The shelves of a closed hospital cart lift out for washing. Each rests on two of these parts, one at either end.

- Bay: 663.5 mm between two upright walls of 1 mm stainless sheet, 532 mm deep.
- Shelf: 656 mm long and 520 mm deep. Its ends are folded down, and their lower edges stand on the supports. It can slide until it touches one wall.
- Load: 240 N on each support in normal use. Allow double for goods piled at one end.
- The shelf goes in tilted, through a door in the long side, so nothing may stick up beside it.
- The inside is hosed daily and must not hold water or dirt.
- 320 a year.

An open angle has no cavity of its own for water, and it needs only one fold. I use 1.5 mm stainless 304 with 22 mm legs, laser-cut and bent. It can be spot-welded to the thin wall, which leaves no screw heads to clean. But spot welds don't close the seam: the bend's outer radius leaves a groove 3 mm wide and 3 mm deep along the wall, and water would creep from it behind the upright leg. So after welding, the groove is filled with silicone sealant, smoothed flush with the ledge, and the leg's ends and lower edge are sealed to the wall as well. A shelf pushed against the wall has its edge over the sealant and may cut it in time; cut or loose sealant must be renewed.

The upright leg points down. Turned up, it would form a gutter and take room from the shelf, which has only 7.5 mm of play in all.

If the shelf slides against one wall, its other end stands 7.5 mm from the opposite wall, and 14.5 mm of the ledge still lies beyond it. The doubled load then bends the ledge with 480 x 7.5 = 3.6 N m. Over the full 480 mm length that is 20 MPa. If only a quarter of the length carries, it is 80 MPa, still well below yield.

The 480 mm length leaves 26 mm free at front and back of the bay.

The model, in FreeCAD:

```python
"""Shelf runner."""

import FreeCAD as App
import Part
from FreeCAD import Vector
from math import radians, sin

RUNNER = (22, 480, 1.5)


def make_shelf_runner():
    """Spot-welded to wall or partition, then sealed to it all round"""
    leg, length, t = RUNNER
    r = 2 * t
    y = -length / 2

    def bend(radius):
        """The middle of the arc of this radius about the bend's centre."""
        d = radius * sin(radians(45))
        return Vector(r - d, y, d - r)

    edges = [
        Part.LineSegment(Vector(leg, y, 0), Vector(r, y, 0)),
        Part.Arc(Vector(r, y, 0), bend(r), Vector(0, y, -r)),
        Part.LineSegment(Vector(0, y, -r), Vector(0, y, -leg)),
        Part.LineSegment(Vector(0, y, -leg), Vector(t, y, -leg)),
        Part.LineSegment(Vector(t, y, -leg), Vector(t, y, -r)),
        Part.Arc(Vector(t, y, -r), bend(r - t), Vector(r, y, -t)),
        Part.LineSegment(Vector(r, y, -t), Vector(leg, y, -t)),
        Part.LineSegment(Vector(leg, y, -t), Vector(leg, y, 0)),
    ]
    section = Part.Face(Part.Wire([e.toShape() for e in edges]))
    return section.extrude(Vector(0, length, 0))


result = make_shelf_runner()
Part.show(result)
```
